On the motor shaft of a small strain wave reducer sits the part that bends a thin ball bearing oval, and with it the gear around it, by 0.14 mm outward on one axis and 0.14 mm inward on the other. The bearing has a 21.2 mm bore, is 4 mm wide with an inner ring 0.45 mm thick, is pushed on from the front and must not shift backward; measured from its rear face, the shaft's flange meets the part at 4 mm, with a 10 mm pilot and four M2.5 screws on a 16 mm circle, which some users put in from the shaft side and others from behind. It turns at up to 8,500 rpm, passes 0.23 N m plus losses at worst, works in light grease on an open side, and 3,000 are needed a year.

The oval sets the gear's mesh, so it must be true to the shaft. The cam is turned from stainless 420 with a stub to hold it by, milled oval, drilled, tapped and hardened; then the bore is ground to 10 mm H7 and the oval ground from it. Stainless keeps those ground faces from rusting on the open side.

The half axes are 10.75 and 10.47 mm. That is the bearing's 10.6 mm plus and minus 0.14, with 0.01 mm more for a press fit, which also takes up the bearing's play.

A 22 mm shoulder, 0.6 mm thick, stops the bearing from behind. It overlaps the inner ring but stays clear of the balls. A relief 0.5 mm wide in front of it lets the grinding wheel run out.

On the 16 mm circle, four M2.5 threads alternate with four 2.7 mm plain holes, so screws can come from either side. At least 0.8 mm of steel remains outside them.

CAD program (build123d, mm):

```python
"""Cam. The long axis is X; z = 0 is the bearing's shoulder."""

from build123d import *

M25 = 2.5
M25_CLEAR = 2.7
EDGE = 0.2  # broken edges
LEAD_IN = 0.3
HOLE_EDGE = 0.1
MODULE = 0.14
WAVE = MODULE  # over the balls, the cam lifts the flexspline so far on its long axis, and lets it fall as far on the short one
RELIEF_W = 0.5
CAM_D = 21.2  # mean of the oval
CAM_TIGHT = 0.02  # press fit, ground from the bore; it takes up the flexible bearing's play
CAM_BORE = 10.0  # H7, the pilot of the motor shaft
CAM_BOLT_CIRCLE = 16.0
CAM_BOLTS = 4  # and as many tapped holes between them
SHOULDER_D, SHOULDER_T = 22.0, 0.6
CAM_RELIEF_D = 20.6  # grinding relief at the shoulder
BEARING_W = 4.0


def oval(diameter):
    """Half axes of a ring of that mean diameter on the cam."""
    return diameter / 2 + WAVE, diameter / 2 - WAVE


def on_face(z, rear=False):
    """A face to drill from: the input side, or the back."""
    return Plane((0, 0, z), x_dir=(1, 0, 0), z_dir=(0, 0, -1 if rear else 1))


with BuildPart() as cam:
    with BuildSketch(Plane.XY.offset(RELIEF_W)):
        Ellipse(*oval(CAM_D + CAM_TIGHT))
    extrude(amount=BEARING_W - RELIEF_W)
    chamfer(cam.edges().group_by(Axis.Z)[-1], LEAD_IN)
    # Grinding relief and shoulder behind the bearing
    with BuildSketch():
        Circle(CAM_RELIEF_D / 2)
    extrude(amount=RELIEF_W)
    with BuildSketch():
        Circle(SHOULDER_D / 2)
    extrude(amount=-SHOULDER_T)
    # Bore, and tapped and plain holes in turn for the motor shaft's flange
    with Locations(on_face(BEARING_W)):
        CounterSinkHole(CAM_BORE / 2, CAM_BORE / 2 + EDGE, counter_sink_angle=90)
        with PolarLocations(CAM_BOLT_CIRCLE / 2, CAM_BOLTS):
            CounterSinkHole(M25 / 2, M25 / 2 + HOLE_EDGE, counter_sink_angle=90)
        with PolarLocations(CAM_BOLT_CIRCLE / 2, CAM_BOLTS, 180 / CAM_BOLTS):
            CounterSinkHole(M25_CLEAR / 2, M25_CLEAR / 2 + HOLE_EDGE, counter_sink_angle=90)
    with Locations(on_face(-SHOULDER_T, rear=True)):
        CounterSinkHole(CAM_BORE / 2, CAM_BORE / 2 + EDGE, counter_sink_angle=90)

result = cam.part
```
